- Covers a soft, air-driven finger and carries a piano key's push into its touch sensor.
- Datum: x = 0 at the finger's root, tip at x = 98; z = 0 on the palm face.
- Encloses a silicone core wound with tow: half-round back, 13.4 mm wide, z = 2.5 to 14.2; ribs between the turns reach z = 14.4, and a knot at x = 94 reaches z = 14.7.
- Meets the palm's skin at x = 17 and a silicone end cap at x = 95.6. The cap's lower edge is cut back at 50 degrees from x = 95.
- Sensor: 15 x 10 x 1 mm, x = 80 to 95, z = 1.5 to 2.5. Four solder joints and their sleeves lie at x = 74 to 78.5.
- Lead bundle: 2.6 mm across, centred at z = 1.2, swinging 1.5 mm to either side.
- Four 1.3 mm sleeves leave one flank at x = 81, 84, 87 and 90, z = 1.8.
- Key: 1.47 N, met with the finger tilted 22 to 50 degrees; the cap must not touch it.
- Room: 20 mm in height.
- The crest stretches about 1.5 times.
- Quantity: 20 a year.

Since the core and cap are silicone, the skin is too, at 30 Shore A: it bonds to both and stretches with the crest. It is cast in a closed mould round the wound core, with sensor and leads already in place.

The outside is 16 mm wide and 15 mm high. That puts only 1 mm over the core's back, where rubber resists the curl most, and 3 mm on the palm side, where sensor and leads lie. The bundle still reaches slightly below the palm face, so a low ridge follows it and keeps 0.9 mm of cover.

Under the sensor is a pad 12 mm wide and 3 mm high. Its nose has a 2.5 mm radius and sits 6 mm from the tip. Tilted by 22 degrees it leads the cut-back edge by 1.8 mm, and at 50 degrees still by 0.5 mm, so the key meets the nose first. Behind the nose one long arc fades out at x = 68 and covers the solder joints.

CAD program (CadQuery, mm):

```python
"""Middle skin."""

import math
import cadquery as cq

LENGTH = 98
DIGIT_W = 16
DIGIT_H = 15
EDGE_R = 0.5
STUB = 17  # the plate runs this far along each digit, past the webs
SKIN = 1.5  # on the flanks
SKIN_OVER, SKIN_UNDER = 1, 3  # on the back, and on the palm side, where the leads lie
CORE_W = DIGIT_W - 2 * SKIN
CORE_TOP = DIGIT_H - SKIN_OVER
WALL = 1.8  # round the air chamber
CORE_START = -2
CAP_T = 2.4
TIP_BEVEL = 50  # the tip's palm-side edge is cut back at this angle, so that it clears the key
STRIP_T = 0.3
STRIP_Z = SKIN_UNDER - STRIP_T
TOW_T = 0.2
TOW_Z = STRIP_Z - TOW_T
TOW_PITCH = 3.8
TOW_W = 1.2  # where the two helices cross
TOW_GAP = 0.5  # between them, on the flanks
TOW_PART = 4  # they part this far from the crest
RIB_H = 0.4  # moulded on the core's crest, between the turns
TOW_START = -1  # the tow turns back in a hitch of two close turns, round the strip and the core's solid root wall
TOW_END, CLOSE_TURNS = 4, 3  # the winding ends this far from the tip, in close turns
TIE_OFF_L, TIE_OFF_T = 2.8, 0.3
KNOT_R, KNOT_H = 1.1, 0.7  # on the crest, just under the skin
INLET_Z = CORE_TOP - CORE_W / 2  # the tubes lie in the moulds' parting, where the core's half-round begins
ARRAY_L, ARRAY_W = 15, 10
ARRAY_MARGIN = 3  # of rubber before it, the cap included
ARRAY_AT = -(ARRAY_MARGIN + ARRAY_L / 2)  # its centre, from the tip
FILM_T, TAPE_T, SHEET_T = 0.1, 0.1, 0.2
FILM_SIDE = 1.2
YARN_W, YARN_T = 0.4, 0.2  # two-ply yarn, pressed flat
YARN_KNOT = 0.9  # a stopper knot on each crosswise thread bears on the array's far edge, and takes a pull on the free loop
SEAL_W = 1.5
SHEET_L = ARRAY_L - 2 * SEAL_W
ROW_PITCH, COLUMN_PITCH = 2, 3
COLUMN_AHEAD = 0.5  # the crosswise threads are set toward the tip
FOUR = (-1.5, -0.5, 0.5, 1.5)
ROW_Z = TOW_Z - FILM_T - TAPE_T - YARN_T / 2
COLUMN_Z = ROW_Z - YARN_T - SHEET_T
ARRAY_Z = COLUMN_Z - YARN_T / 2 - TAPE_T - FILM_T
PAD_END, PAD_W, PAD_H, PAD_R = -30, 12, 3, 2.4
NOSE_AT, NOSE_R = -6, 2.5
NOSE_Z = NOSE_R - PAD_H
ROW_TAIL, ROW_FLAT = 2, 0.2
COLUMN_OUT, COLUMN_BEND, COLUMN_TURN = 5.2, 1.5, 50  # the crosswise threads turn back inside the skin, and leave the flank in their sleeves
SPLICE_D = 1
SPLICE_GRIP = 1.5
SLEEVE_D = 1.3
ROW_SLEEVE_L, ROW_SLEEVE_LAP = 4.5, 0.5  # its length, and how far it runs on over the thread
COLUMN_SLEEVE_L, COLUMN_SLEEVE_LAP = 8, 2  # this lap is cast into the flank, so that no thread lies bare
ROW_SPLICE_AT, ROW_SPLICE_Z = ARRAY_AT - ARRAY_L / 2 - ROW_TAIL, TOW_Z - 0.8
ROW_SLEEVE_END = ROW_SPLICE_AT + ROW_SLEEVE_LAP - ROW_SLEEVE_L
WAY_D = 0.8
BUNDLE_D, LEAD_PITCH = 2.6, 1
BUNCH_D = math.sqrt(2) * LEAD_PITCH + WAY_D  # round the four bare ways
BUNDLE_FAN = 7
FAN_START = ROW_SLEEVE_END - BUNDLE_FAN
LEAD_Z = TOW_Z - BUNDLE_D / 2  # a bundle lies on the winding
CONDUIT_D = 4.4  # of silicone round a cast-in bundle: a cover of 0.9, which stands as a low ridge on the palm side
MEANDER_STEP, MEANDER_SWING = 12, 1.5


def at_each(part, places):
    """Copies of a part, one at each place."""
    shape = part.val()
    return cq.Workplane("XY").pushPoints(places).eachpoint(lambda loc: shape.moved(loc))


def meander():
    """The bundle's way from the core's root to the fan, in arcs that swing to either side in turn."""
    span = LENGTH + FAN_START - CORE_START
    steps = round(span / MEANDER_STEP)
    across = [*[MEANDER_SWING * (-1) ** k for k in range(steps)], 0]
    crests = [cq.Vector(CORE_START + k * span / steps, y, LEAD_Z) for k, y in enumerate(across)]
    edges = []
    for crest, following in zip(crests, crests[1:]):
        middle = (crest + following) * 0.5
        arc = cq.Edge.makeTangentArc(crest, cq.Vector(1, 0, 0), middle)
        edges += [arc, cq.Edge.makeTangentArc(middle, arc.tangentAt(1), following)]
    return cq.Wire.assembleEdges(edges)


def square_to(path):
    """The plane across a path's start, with its x upward."""
    return cq.Plane(origin=path.startPoint(), xDir=cq.Vector(0, 0, 1), normal=path.tangentAt(0))


def d_section(width, bottom, top, at):
    """A half-round back on a flat palm side, across the digit at x = at."""
    half = width / 2
    return (
        cq.Workplane("YZ", origin=(at, 0, 0))
        .moveTo(half, top - half)
        .lineTo(half, bottom)
        .lineTo(-half, bottom)
        .lineTo(-half, top - half)
        .threePointArc((0, top), (half, top - half))
        .close()
    )


def wrapped_section(at):
    """The core with its fabric strip: what the tow is wound on."""
    return d_section(CORE_W, STRIP_Z, CORE_TOP, at)


def wound_section(at):
    return d_section(CORE_W + 2 * TOW_T, TOW_Z, CORE_TOP + TOW_T, at)


def winding_gap(on_back):
    """One gap between the opposed helices: a lens on the back or the flat side, which runs on round the flanks."""
    wide, narrow, flank, out = (TOW_PITCH - TOW_W) / 2, TOW_GAP / 2, CORE_W / 2, DIGIT_W / 2
    up, down = DIGIT_H, -SKIN_UNDER
    lens = (
        cq.Workplane("XY", origin=(0, 0, STRIP_Z))
        .moveTo(narrow, -flank)
        .threePointArc((wide, 0), (narrow, flank))
        .lineTo(narrow, out)
        .lineTo(-narrow, out)
        .lineTo(-narrow, flank)
        .threePointArc((-wide, 0), (-narrow, -flank))
        .lineTo(-narrow, -out)
        .lineTo(narrow, -out)
        .close()
        .extrude(up if on_back else down)
    )
    half = [(narrow / 2, TOW_PART), (narrow, flank), (narrow, out), (-narrow, out), (-narrow, flank), (-narrow / 2, TOW_PART)]
    flanks = (
        cq.Workplane("XY", origin=(0, 0, STRIP_Z))
        .polyline(half)
        .close()
        .polyline([(x, -y) for x, y in half])
        .close()
        .extrude(down if on_back else up)
    )
    return lens.union(flanks).cut(wrapped_section(-TOW_PITCH).extrude(2 * TOW_PITCH))


def pitch_rib():
    """It fills the middle of a gap on the back, and guides the tow on either side."""
    return (
        d_section(CORE_W + 2 * RIB_H, INLET_Z - WALL, CORE_TOP + RIB_H, -TOW_PITCH / 2)
        .extrude(TOW_PITCH)
        .intersect(winding_gap(True))
        .intersect(cq.Workplane("XY").box(TOW_PITCH, 2 * TOW_PART, 2 * DIGIT_H))
    )


def gap_places():
    """On the back and on the flat side in turn."""
    turns = int((LENGTH - TOW_END - CLOSE_TURNS) / TOW_PITCH)
    return [(TOW_W / 2 + k * TOW_PITCH / 2, 0) for k in range(1, 2 * turns)]


def wound_core():
    """Core, strip and winding as one solid: the room that the second casting leaves for them."""
    places = gap_places()
    return (
        wound_section(TOW_START)
        .extrude(LENGTH - TOW_END - TOW_START)
        .union(wrapped_section(LENGTH - TOW_END).extrude(TOW_END - CAP_T))
        .cut(at_each(winding_gap(True), places[::2]))
        .cut(at_each(winding_gap(False), places[1::2]))
        .union(at_each(pitch_rib(), places[::2]))
    )


def tie_off_blank():
    knot = (
        cq.Workplane("XY")
        .sphere(KNOT_R)
        .rotate((0, 0, 0), (0, 1, 0), 90)
        .translate((-CAP_T - TIE_OFF_L / 2, 0, CORE_TOP + KNOT_H - KNOT_R))
    )
    return d_section(CORE_W + 2 * TIE_OFF_T, TOW_Z, CORE_TOP + TIE_OFF_T, -CAP_T).extrude(-TIE_OFF_L).union(knot)


def skin_blank(start, end):
    return d_section(DIGIT_W, 0, DIGIT_H, start).extrude(end - start).edges("|X").edges("<Z").fillet(EDGE_R)


def tip_bevel():
    """What is cut back under the tip, from the array's front edge on."""
    rise = 2 * ARRAY_MARGIN * math.tan(math.radians(TIP_BEVEL))
    return (
        cq.Workplane("XZ", origin=(0, DIGIT_W, 0))
        .polyline([(-ARRAY_MARGIN, 0), (ARRAY_MARGIN, 0), (ARRAY_MARGIN, rise)])
        .close()
        .extrude(2 * DIGIT_W)
    )


def finger_pad():
    """A round nose under the front of the sensing sheet, and one long arc that fades into the palm side. In the tip's frame."""
    front, lowest = (NOSE_AT + NOSE_R, NOSE_Z), (NOSE_AT, -PAD_H)
    return (
        cq.Workplane("XZ", origin=(0, PAD_W / 2, 0))
        .moveTo(PAD_END, 0)
        .lineTo(PAD_END, PAD_H)
        .lineTo(front[0], PAD_H)
        .lineTo(*front)
        .tangentArcPoint(lowest, relative=False)
        .tangentArcPoint((PAD_END, 0), relative=False)
        .close()
        .extrude(PAD_W)
        .edges("%CIRCLE")
        .fillet(PAD_R)
    )


def fingertip():
    """The outside of a skin from the fan to the cap, in the tip's frame. The conduit runs out into the pad."""
    conduit = (
        cq.Workplane(cq.Plane(origin=(FAN_START, 0, LEAD_Z), xDir=(0, 0, 1), normal=(1, 0, 0)))
        .circle(CONDUIT_D / 2)
        .extrude(ROW_SPLICE_AT - FAN_START)
    )
    return skin_blank(FAN_START, -CAP_T).cut(tip_bevel()).union(finger_pad()).union(conduit)


def padded_skin():
    """The outside of a digit's skin, with the conduit along its palm side."""
    path = meander()
    before_stub = cq.Workplane("YZ", origin=(STUB, 0, 0)).rect(2 * DIGIT_W, 2 * DIGIT_W).extrude(2 * CORE_START - STUB)
    return (
        cq.Workplane(square_to(path))
        .circle(CONDUIT_D / 2)
        .sweep(path)
        .cut(before_stub)
        .union(skin_blank(STUB, LENGTH + FAN_START))
        .union(fingertip().translate((LENGTH, 0, 0)))
    )


def make_row_thread():
    """Behind the array it steps down to the level of its splice."""
    drop, edge = ROW_SPLICE_Z - ROW_Z, -ARRAY_L / 2
    line = [(SHEET_L / 2, 0), (edge - ROW_FLAT, 0), (edge - ROW_TAIL + ROW_SLEEVE_LAP, drop), (edge - ROW_TAIL - SPLICE_GRIP, drop)]
    return (
        cq.Workplane("XZ", origin=(0, YARN_W / 2, 0))
        .polyline([(x, z + YARN_T / 2) for x, z in line] + [(x, z - YARN_T / 2) for x, z in line[::-1]])
        .close()
        .extrude(YARN_W)
    )


def column_path():
    turn = math.radians(COLUMN_TURN)
    return (
        cq.Workplane("XY")
        .moveTo(0, (ARRAY_W + YARN_KNOT) / 2)
        .lineTo(0, -COLUMN_OUT)
        .tangentArcPoint((-COLUMN_BEND * (1 - math.cos(turn)), -COLUMN_BEND * math.sin(turn)))
        .polarLine(COLUMN_SLEEVE_LAP + SPLICE_GRIP, -90 - COLUMN_TURN)
        .wire()
        .val()
    )


def make_column_thread():
    path = column_path()
    knot = cq.Workplane(square_to(path)).workplane(offset=-YARN_KNOT / 2).circle(YARN_KNOT / 2).extrude(YARN_KNOT)
    return cq.Workplane(square_to(path)).rect(YARN_T, YARN_W).sweep(path).union(knot)


def sleeve_blank(length, lap):
    return cq.Workplane("YZ", origin=(-lap, 0, 0)).circle(SLEEVE_D / 2).extrude(length)


def tip_inserts():
    """The sealed array with its threads, sleeves and leads, in the tip's frame. The sleeves are shrunk shut.
    Their bed of silicone adhesive, which fills the narrow gaps between the leads and up to the strip, counts with them"""
    rows = [(ARRAY_AT, k * ROW_PITCH, ROW_Z) for k in FOUR]
    columns = [(ARRAY_AT + COLUMN_AHEAD + k * COLUMN_PITCH, 0, COLUMN_Z) for k in FOUR]
    row_splices = [(ROW_SPLICE_AT, k * ROW_PITCH, ROW_SPLICE_Z) for k in FOUR]
    row_sleeve = sleeve_blank(ROW_SLEEVE_L, ROW_SLEEVE_LAP).rotate((0, 0, 0), (0, 0, 1), 180)
    column_sleeve = (
        sleeve_blank(COLUMN_SLEEVE_L, COLUMN_SLEEVE_LAP)
        .translate((-SPLICE_GRIP, 0, 0))
        .rotate((0, 0, 0), (0, 0, 1), -90 - COLUMN_TURN)
        .translate(column_path().endPoint())
    )
    bunch_bottom, row_bottom = LEAD_Z - BUNCH_D / 2, ROW_SPLICE_Z - SPLICE_D / 2
    fan = (
        cq.Workplane("YZ", origin=(FAN_START, 0, 0))
        .moveTo(0, (SKIN_UNDER + bunch_bottom) / 2)
        .rect(BUNCH_D, SKIN_UNDER - bunch_bottom)
        .workplane(offset=BUNDLE_FAN, origin=(FAN_START, 0, 0))
        .moveTo(0, (SKIN_UNDER + row_bottom) / 2)
        .rect(len(FOUR) * ROW_PITCH, SKIN_UNDER - row_bottom)
        .loft()
    )
    film = cq.Workplane("XY", origin=(ROW_SLEEVE_END, FILM_SIDE / 2, ROW_Z - YARN_T)).box(
        -ROW_SLEEVE_END - ARRAY_MARGIN, ARRAY_W + FILM_SIDE, SKIN_UNDER - ROW_Z + YARN_T, centered=(False, True, False)
    )
    array = cq.Workplane("XY", origin=(ARRAY_AT, 0, ARRAY_Z)).box(ARRAY_L, ARRAY_W, TOW_Z - ARRAY_Z, centered=(True, True, False))
    return (
        fan.union(film)
        .union(array)
        .union(at_each(make_row_thread(), rows))
        .union(at_each(make_column_thread(), columns))
        .union(at_each(row_sleeve, row_splices))
        .union(at_each(column_sleeve, columns))
    )


def bedded_bundle():
    """A bundle on its digit. The silicone adhesive that beds it and the array on the winding fills the gaps between the turns above them; it isn't drawn"""
    path, half, up = meander(), BUNDLE_D / 2, SKIN_UNDER - LEAD_Z
    return (
        cq.Workplane(square_to(path))
        .moveTo(0, half)
        .lineTo(up, half)
        .lineTo(up, -half)
        .lineTo(0, -half)
        .threePointArc((-half, 0), (0, half))
        .close()
        .sweep(path)
    )


def make_skin():
    return (
        padded_skin()
        .cut(tip_inserts().translate((LENGTH, 0, 0)))
        .cut(bedded_bundle())
        .cut(tie_off_blank().translate((LENGTH, 0, 0)))
        .cut(wound_core())
    )


result = make_skin()
```
